- Cylinder of an air nailer. Datum: its foot, z 0.
- Piston: 50 mm bore, one O-ring of 3 mm cord that runs from z 103.5 down to 15.5. 100,000 shots, oiled air at 8.3 bar.
- The foot stands on four bosses in a 57.1 mm seat. A plastic collar presses down at z 102.
- The main valve's rubber face, radius 24 to 30.2, closes the top at z 114.
- A partition ring, bore 57.4 mm, z 37 to 46, parts two air rooms outside; it must seal here and not rise.
- Near the end of the stroke, at z 30, air from above the piston must get out under a rubber band, 9 mm wide and 2 mm thick, whose cage has a radius of 29.9 mm.
- 8,000 a year.

For a light tube with a hard running face I turn 6061-T6, hone the bore and hard anodise it. The wall is 3.5 mm over most of its length.

Ten 2.5 mm ports at z 30 let the air out. An O-ring dragged over their edges would be cut, so the bore is relieved by 0.5 mm there. Outside, a recess 10 mm wide and 1.5 mm deep holds the band. Between the two only 1.5 mm of wall remains: 0.83 MPa × 25.5 mm / 1.5 mm = 14 MPa, perhaps 40 MPa at a port's edge, which the alloy bears.

An O-ring groove at z 41.5 seals against the partition, and a shoulder just above keeps that ring down. A second shoulder, its top at z 102, takes the collar. The top edge is eased inside, so that the piston's O-ring enters without a nick.

The model, in CadQuery:

```python
"""Sleeve. It stands on four bosses, and the return air passes under its foot between them."""

import cadquery as cq

BORE = 50
SLEEVE_OD, SLEEVE_FOOT, SLEEVE_TOP, COLLAR_SEAT = 57, 142, 256, 244
CHECK_PORTS, PORT_D, PORT_COUNT = 172, 2.5, 10
FLANGE_Z = 179
FLANGE_H = 9


def groove(r, z, cord, depth=0.8):
    """Profile points, upward, of an O-ring groove in an outside face of radius r."""
    return [(r, z - 0.68 * cord), (r - depth * cord, z - 0.68 * cord), (r - depth * cord, z + 0.68 * cord), (r, z + 0.68 * cord)]


SLEEVE_R, SLEEVE_L, BAND_Z, SHOULDER, UPPER_SHOULDER = SLEEVE_OD / 2, SLEEVE_TOP - SLEEVE_FOOT, CHECK_PORTS - SLEEVE_FOOT, FLANGE_Z + FLANGE_H + 0.2 - SLEEVE_FOOT, COLLAR_SEAT - SLEEVE_FOOT
BAND_SEAT = SLEEVE_R - 1.5
SHOULDER_R = SLEEVE_R + 1.3
SLEEVE = [(BORE / 2, 0), (SLEEVE_R - 0.3, 0), (SLEEVE_R, 0.8), (SLEEVE_R, BAND_Z - 5), (BAND_SEAT, BAND_Z - 5), (BAND_SEAT, BAND_Z + 5), (SLEEVE_R, BAND_Z + 5),
          *groove(SLEEVE_R, FLANGE_Z + FLANGE_H / 2 - SLEEVE_FOOT, 2, 0.7), (SLEEVE_R, SHOULDER), (SHOULDER_R, SHOULDER), (SHOULDER_R, SHOULDER + 3), (SLEEVE_R, SHOULDER + 3),
          (SLEEVE_R, UPPER_SHOULDER - 3), (SHOULDER_R, UPPER_SHOULDER - 3), (SHOULDER_R, UPPER_SHOULDER), (SLEEVE_R, UPPER_SHOULDER),
          (SLEEVE_R, SLEEVE_L - 0.5), (SLEEVE_R - 0.5, SLEEVE_L), (BORE / 2 + 0.5, SLEEVE_L), (BORE / 2, SLEEVE_L - 1.5)]
PORT_RELIEF = [(BORE / 2, BAND_Z + 3.7), (BORE / 2 + 0.5, BAND_Z + 1.7), (BORE / 2 + 0.5, BAND_Z - 1.7), (BORE / 2, BAND_Z - 3.7)]

sleeve = cq.Workplane("XZ").polyline(SLEEVE + PORT_RELIEF).close().revolve(360, (0, 0, 0), (0, 1, 0))

port = cq.Workplane("YZ", origin=(20, 0, BAND_Z)).circle(PORT_D / 2).extrude(12)
for i in range(PORT_COUNT):
    sleeve = sleeve.cut(port.rotate((0, 0, 0), (0, 0, 1), i * 360 / PORT_COUNT))

result = sleeve
```
